Right main landing-gear leg for a 10 kg drone. It is the aircraft's only spring on that side.

Coordinates: x outboard from the centreline, station aft from the nose, z up.
- Top: seats against the underside of a metal plate at z = 200. Two M5 bolts go up into it at x = 12 and 39, station 598.
- Bottom: a 5 mm axle stud at station 535, z = 38. The axle's shoulder seats on your outer face at x = 300, and a lock nut, 8 mm across flats, on the inner face.
- The wheel's middle is at x = 318.

A 3 g landing puts 147 N upward on the wheel. It may rise by 15 mm at most, or the propeller gets too near the runway. Paved strips, rough handling. 100 a year.

The leg has to be springy but not soft. I take 8 mm 7075-T6 plate, cut by water jet and rolled cold. A laser would leave fine cracks along the melted edge, and these could open in the bends or after many landings. The cut edges are smoothed before bending. The worst section is at the outer bolt hole: 147 N × 279 mm on 347 mm³ gives 118 MPa, far below yield. The stiffness comes to about 11 N/mm, so the wheel rises 13 mm. In 6 mm plate it would rise some 31 mm.

Bending falls off toward the wheel, so the width tapers from 38 mm at the bolts to 20 mm at the foot, while the leg sweeps 63 mm forward to the axle.

This alloy cracks in tight cold bends. Both bends therefore have an inside radius of 64 mm, eight times the thickness. The upper one starts beyond the bolts, and the lower one ends at z = 44, so plate, axle shoulder and nut all seat on flat metal. The foot ends in a 10 mm radius.

CAD program (build123d, mm):

```python
"""Right leg. y points forward from the nose, so y = -station."""

import math
from functools import cache
from build123d import *

CLEAR = {2: 2.2, 2.2: 2.5, 3: 3.4, 4: 4.5, 5: 5.5}  # clearance holes
GEAR_Z = 200
MAIN_AXLE = (535, 38)
LEG_T = 8
LEG_BEND_R = 8 * LEG_T  # what the hard alloy bears cold
LEG_LINE = [(3, GEAR_Z - LEG_T / 2), (73, GEAR_Z - LEG_T / 2), (296, 86), (296, 26)]  # middle of the plate: x, height
LEG_TOP, LEG_FOOT = (598, 38), (MAIN_AXLE[0], 20)  # station, width
LEG_RUN_ON = 25  # degrees of the ankle's bend that the taper runs on into
LEG_BOLTS = (12, 39)


def between(a, b, share):
    return a + (b - a) * share


def window(x0, x1, y0, y1, radius=0):
    """A rectangle by its limits, as a face."""
    with BuildSketch() as outline:
        with Locations(((x0 + x1) / 2, (y0 + y1) / 2)):
            RectangleRounded(abs(x1 - x0), abs(y1 - y0), radius) if radius else Rectangle(abs(x1 - x0), abs(y1 - y0))
    return outline.face()


LEG_SLOPE = math.degrees(math.atan2(LEG_LINE[1][1] - LEG_LINE[2][1], LEG_LINE[2][0] - LEG_LINE[1][0]))


@cache
def make_right_leg():
    inner, hip, ankle, toe = (Vector(x, 0, z) for x, z in LEG_LINE)
    radius, out, down, slant = LEG_BEND_R + LEG_T / 2, Vector(1, 0, 0), Vector(0, 0, -1), (ankle - hip).normalized()
    hip_cut, ankle_cut = (radius * math.tan(math.radians(angle / 2)) for angle in (LEG_SLOPE, 90 - LEG_SLOPE))
    section = lambda at, way, size: Face.make_rect(size[1], LEG_T, Plane(at - Vector(0, size[0], 0), (0, 1, 0), way))
    run, run_on = (ankle - hip).length - hip_cut - ankle_cut, radius * math.radians(LEG_RUN_ON)
    tapered = lambda length: [between(top, foot, length / (run + run_on)) for top, foot in zip(LEG_TOP, LEG_FOOT)]
    heel = ankle + down * ankle_cut
    ankle_axis = Axis(heel - out * radius, (0, -1, 0))
    with BuildPart() as leg:
        extrude(section(inner, out, LEG_TOP), (hip - inner).length - hip_cut, dir=out)
        revolve(section(hip - out * hip_cut, out, LEG_TOP), Axis(hip - out * hip_cut + down * radius, (0, 1, 0)), LEG_SLOPE)
        with BuildSketch(Plane(hip + slant * hip_cut, slant, slant.cross(Vector(0, 1, 0)))):
            Polygon(*[(x, side * tapered(x)[1] / 2 - tapered(x)[0]) for x, side in ((0, -1), (run, -1), (run, 1), (0, 1))], align=None)
        extrude(amount=LEG_T / 2, both=True)
        loft([section(heel, down, tapered(run + run_on * k / 4)).rotate(ankle_axis, 90 - LEG_SLOPE - LEG_RUN_ON * k / 4) for k in range(5)])
        revolve(section(heel, down, LEG_FOOT), ankle_axis, 90 - LEG_SLOPE - LEG_RUN_ON)
        with BuildSketch(Plane.YZ.offset(toe.X)):
            add(window(-LEG_FOOT[0] - LEG_FOOT[1] / 2, -LEG_FOOT[0] + LEG_FOOT[1] / 2, toe.Z + LEG_FOOT[1] / 2, heel.Z))
            with Locations((-LEG_FOOT[0], toe.Z + LEG_FOOT[1] / 2)):
                Circle(LEG_FOOT[1] / 2)
            with Locations((-MAIN_AXLE[0], MAIN_AXLE[1])):
                Circle(CLEAR[5] / 2, mode=Mode.SUBTRACT)
        extrude(amount=LEG_T / 2, both=True)
        with Locations(*[(x, -LEG_TOP[0], inner.Z) for x in LEG_BOLTS]):
            Cylinder(CLEAR[5] / 2, 2 * LEG_T, mode=Mode.SUBTRACT)
    return leg.part


result = make_right_leg()
```
